Two rotary actuators that swing light-blocking paddles need a common housing, removable as a module by one screw.

Datum: midway between the shafts, on the rear face of the 1.6 mm circuit board that closes the housing, seen from the housing's side. In mm:
- Actuators: cans 12 x 12 x 9, corners R 1.2, shafts at 15.5 left and right, pointing at the board.
- Paddles: 5 mm hubs and arms use the first 4.5 behind the board. The arms hang down and swing 21°.
- Two diodes stand on the board between the cans, leads 3.81 either side of centre, on the lines 0 and 3.8 up.
- Frame lug: a flat face 28.7 to the left, with a hole for an M3 x 10 screw level with the shafts, 7 behind the board. The lug is 3.8 thick. A flat ledge lies 10 below the shafts.
- A hot cooling fin stands 17 behind the board.

The board must be located on the housing. 1,000 a year, 0 to 50 °C.

Glass-filled PBT keeps its shape beside the warm lamp house, and moulding forms all the rooms at once. The block is 51.5 x 16 mm and 16 mm deep, 1 mm short of the fin.

From the board side the core forms two seats of 12.1 mm square, 14 mm deep, so each can rests on a 2 mm rear wall and leaves 5 mm for the paddles. That front space is open below for the arms. A middle room takes the diodes, and the lump under it is cored out from behind to keep walls near 2 mm. Between the paddles' spaces that slot has room for only 8.4 mm of width. At this width all the way back it would leave 5 mm of solid plastic between itself and each seat, which invites sinks and voids. So from 7 mm behind the board to the rear face it is 15 mm wide, which leaves 1.8 to 2 mm all round. The end walls, 4 and 4.5 mm thick to carry a peg and the insert, and the boss, 4.5 mm thick round its hole, may still sink a little. Two 2.5 mm pegs locate the board.

One screw alone would let the module turn. A boss 13 mm across meets the lug, and a foot beside it stands on the ledge and sets the block square. The boss holds a heat-set M3 insert. Its hole runs 7.5 mm deep, into the actuator's seat; the screw enters 6.2 mm and stops 1 mm short of the can. One slide forms boss, foot and hole.

The part in FreeCAD (millimetres):

```python
"""Actuator block."""

import math

import FreeCAD as App
import Part
from FreeCAD import Vector

draft = 1
lug_y = -28.7
lug_hole_x = 81
lug_face_z = 121
board_x = 72.4
board_t = 1.6
block_x = board_x + board_t
block_y, block_half, block_t, block_wall, arm_room = (-26, 25.5), 8, 16, 2, 5
axle_y = 15.5
axle_z = 131
coil_w = 12
coil_r = 1.2
room_r = block_wall / 2  # in the block's inside corners
pegs, peg_d = [(0, -4.5), (23.6, 0)], 2.5
insert_d, insert_l, insert_hole = 4, 4, 7.5  # M3 heat-set insert
block_boss, block_foot = 13, (0.5, 10.5)  # the foot stands on the lug's ledge and sets the block square
hole_z = lug_hole_x - block_x


def rectangle(x0, x1, y0, y1, r, z):
    """A wire with rounded corners, level at z."""
    corners = [(x1 - r, y0 + r, 270), (x1 - r, y1 - r, 0), (x0 + r, y1 - r, 90), (x0 + r, y0 + r, 180)]
    arcs = [Part.makeCircle(r, Vector(x, y, z), Vector(0, 0, 1), a, a + 90) for x, y, a in corners]
    edges = []
    for arc, following in zip(arcs, arcs[1:] + arcs[:1]):
        edges += [arc, Part.makeLine(arc.Vertexes[-1].Point, following.Vertexes[0].Point)]
    return Part.Wire(edges)


def tapered(x0, x1, y0, y1, r, z0, z1, angle):
    """A block from the rectangle at z0 to z1, that widens by the angle on each side."""
    d = abs(z1 - z0) * math.tan(math.radians(angle))
    start = rectangle(x0, x1, y0, y1, r, z0)
    end = rectangle(x0 - d, x1 + d, y0 - d, y1 + d, r + d, z1)
    return Part.makeLoft([start, end], True, True)


def round_end(shape, z):
    return shape.makeFillet(room_r, [e for e in shape.Edges if abs(e.CenterOfMass.z - z) < 1e-4])


def hollow(x0, x1, y0, y1, floor, mouth, angle=draft):
    """A room that opens with draft from its floor to its mouth."""
    return round_end(tapered(x0, x1, y0, y1, coil_r, floor, mouth, angle), floor)


def block_rooms():
    """What the mould's core forms: the paddles' room, two coil seats and the diodes' room."""
    deep, half, far = block_t - block_wall, coil_w / 2 + 0.05, axle_y + coil_w / 2 + 0.05
    rooms = [(arm_room, 6, far, -block_half - 2), (arm_room, -far, -6, -block_half - 2),
             (deep, far - 2 * half, far, -half), (deep, -far, 2 * half - far, -half), (deep, -7.5, 7.5, -2.6)]
    return [hollow(x0, x1, y0, half, depth, 0, 0.5 if depth == deep else 3.5) for depth, x0, x1, y0 in rooms]


def boss_rooms():
    """What the mould's slide forms: the insert's hole, and a pocket that cores the foot."""
    depth = insert_l + 0.5
    pocket = tapered(-7.2, -3.7, block_foot[0] + block_wall, block_foot[1] - 1.5, coil_r, 0, depth, -draft)
    pocket = round_end(pocket, depth)
    # x to y, y to z, z to x
    pocket.Placement = App.Placement(Vector(lug_y, 0, 0), App.Rotation(Vector(1, 1, 1), 120))
    hole = Part.makeCylinder(insert_d / 2, insert_hole, Vector(lug_y, 0, hole_z), Vector(1, 0, 0))
    return [pocket, hole]


def boss():
    """The round boss and the square foot, in one outline."""
    r = block_boss / 2
    foot_y = lug_face_z - axle_z
    bottom, top = block_foot
    start = Vector(lug_y, 0, bottom)
    meet = Vector(lug_y, -math.sqrt(r ** 2 - (top - hole_z) ** 2), top)
    arc = Part.Arc(start, Vector(lug_y, r, hole_z), meet).toShape()
    foot = Part.makePolygon([meet, Vector(lug_y, foot_y, top), Vector(lug_y, foot_y, bottom), start])
    return Part.Face(Part.Wire([arc] + foot.Edges)).extrude(Vector(block_y[0] - lug_y + 0.5, 0, 0))


block = tapered(*block_y, -block_half, block_half, 0.5, 0, block_t, -0.5)
block = block.fuse(boss()).removeSplitter()
slot = hollow(-4.2, 4.2, -block_half - 2, -4.6, block_wall, block_wall + block_t)
wide_slot = hollow(-7.5, 7.5, -block_half - 2, -4.5, arm_room + block_wall, block_wall + block_t)  # behind the paddles' room, out to the coil seats' walls
block = block.cut(block_rooms() + boss_rooms() + [slot, wide_slot])

peg_l = board_t + 0.6
block = block.fuse([Part.makeCylinder(peg_d / 2, peg_l, Vector(x, y, -peg_l)) for x, y in pegs])

result = block.removeSplitter()
Part.show(result)
```
